Under a laminator's platen, 3,020 x 9,000 mm, lie open milled channels. We need the plate that shuts them for good. Places are given as across / along from the platen's middle.

- Oil, at 4 bar and up to 180 °C, fills channels 25 wide, at every 145 along out to ±4,350. It also fills galleries 80 wide at ±1,220 across and at 0 along. In the cooling platens, a third of all, water at 3 bar takes the oil's place.
- Vacuum galleries, 80 wide, lie at ±1,390 across. No oil may reach them.
- Oil pipes of 60.3 enter at -1,220 / -250 and -1,000 / 0, a vacuum pipe of 76.1 at 1,390 / 330, and a vacuum bore of 99 at -1,390 / 330.
- Bolts at 0 / ±1,087.5 and probes at 0 / -3,842.5, 1,377.5 and 3,842.5 must reach the platen.
- Six ribs, 25 thick, stiffen the platen through this plate, at ±652.5, ±2,102.5 and ±3,262.5 along.
- 360 a year.

Tight joints over 27 m² are the task, and most of them lie far from any edge. So the plate is welded through slots as well as round its rim.

- **Outline:** 2,960 x 8,960 leaves a step of 30 at the sides and 20 at the ends for the outer weld.
- **Long slots:** one at each ±1,305, 16 wide, runs between oil and vacuum galleries. The weld in it parts the two.
- **Short slots:** 60 of 960 x 16, over every second land between channels. The ribs lie under such rows, so their force passes straight into the platen.
- **Thickness 15:** should oil creep over the unwelded lands, the plate spans at most 340, from the last slots to the end weld. 0.4 x 340² / 8 over 15² / 6 gives 154 N/mm², which S235 bears.
- **Holes:** pipe sockets have 0.4 of play. Bolts and probes get holes of 90, whose rims still lie on the lands of 120 and can be welded.

S235 welds well. It rusts in plain water, so the cooling platens' closed circuit needs a corrosion inhibitor. The plate is laser-cut, and stress relieved with the platen.

CAD program (CadQuery, mm):

```python
"""Platen backing. Closes the platen's channels. It is welded all round and through its slots, the long ones between oil and vacuum."""

import cadquery as cq

SIDES = (1, -1)
PLATEN_W = 2900
BACKING_T = 15
BACKING_W = 2960
BACKING_L = 8960
CHANNEL_PITCH = 145
COILS = 12
PASSES = 5
RETURN_X = 1000
LANDS = [(k + 0.5) * CHANNEL_PITCH for k in range(PASSES * COILS // 2)]  # between the channels, from the middle outward
WELD_SLOT_YS, PLATEN_BOLT_YS = ([end * LANDS[k] for end in SIDES for k in lands] for lands in (range(0, len(LANDS), 2), (7,)))
OIL_X, VACUUM_X = 1220, PLATEN_W / 2 - 60  # the galleries under each long edge
WELD_SLOT, WELD_SLOT_L, WELD_SLOT_X, WELD_HOLE = 16, 960, 580, 90
SUPPLY_Y = -250
VACUUM_Y = 330
CROSS_SOCKET = 76.5
OIL_SOCKET = 60.7
PROBE_YS = (-LANDS[26], LANDS[9], LANDS[26])
ISO_BORE = 99

ports = {(-OIL_X, SUPPLY_Y): OIL_SOCKET, (-RETURN_X, 0): OIL_SOCKET, (-VACUUM_X, VACUUM_Y): ISO_BORE, (VACUUM_X, VACUUM_Y): CROSS_SOCKET}
ports |= dict.fromkeys([(0, y) for y in (*PLATEN_BOLT_YS, *PROBE_YS)], WELD_HOLE)

backing = (
    cq.Workplane("XY")
    .rect(BACKING_W, BACKING_L)
    .extrude(BACKING_T)
    .edges("|Z")
    .fillet(30)
    .faces(">Z")
    .workplane(origin=(0, 0, BACKING_T))
    # the bridges at their ends are gouged out and welded through
    .pushPoints([(side * (OIL_X + VACUUM_X) / 2, 0) for side in SIDES])
    .rect(WELD_SLOT, BACKING_L - 60)
    .cutThruAll()
    .pushPoints([(side * WELD_SLOT_X, y) for side in SIDES for y in WELD_SLOT_YS])
    .rect(WELD_SLOT_L, WELD_SLOT)
    .cutThruAll()
)
for place, d in ports.items():
    backing = backing.pushPoints([place]).hole(d)

result = backing
```
